- Stiffens a loose hatch in the load deck of a 600 kg cart. Two are needed per hatch, 200 a year.
- Hatch: steel plate, 648 x 352 x 4 mm. Its long edges rest on two deck beams whose inner faces are 330 mm apart.
- The ribs are fixed under the hatch, across it, 115 mm to either side of its middle, and lift out with it.
- Worst load on one rib: a carrier's foot with 1,500 N at mid-span, or 2,100 N spread along it.
- Battery and cables start 40 mm below the hatch.
- One person lifts the hatch by finger holes.

A foot at mid-span bends the rib with 1,500 x 330/4 = 124 N m. A box section of 50 x 30 x 2.5 mm laid flat has a modulus of about 3,400 mm³, so it sees 36 MPa even without help from the plate. It hangs 30 mm down and leaves 10 mm above the cables.

A flat bar on edge would be simpler, but it props the thin plate along one line only. The box gives it a 42 mm wide seat between its rounded corners and weighs under a kilogram.

The rib is 324 mm long, so it drops between the beams with 3 mm to spare at each end. The load crosses that short gap through the hatch plate, which rests on the beams itself.

S235 tube is sawn square and welded to the plate. It needs no holes and no other machining.

The model, in build123d:

```python
"""Hatch rib."""

from build123d import *

CUT = Mode.SUBTRACT
POST_Y = 190
TUBE_W = 50
TUBE_H = 30
TUBE_T = 2.5
TUBE_R = 4
RIB_L = 2 * POST_Y - TUBE_W
HATCH_RIB_L = RIB_L - 6


def box_tube(plane, width, height, thickness, r):
    with BuildSketch(plane) as section:
        RectangleRounded(width, height, r)
        RectangleRounded(width - 2 * thickness, height - 2 * thickness, r - thickness, mode=CUT)
    return section.sketch


with BuildPart() as rib:
    extrude(box_tube(Plane.YZ, TUBE_W, TUBE_H, TUBE_T, TUBE_R), amount=HATCH_RIB_L / 2, both=True)

result = rib.part
```
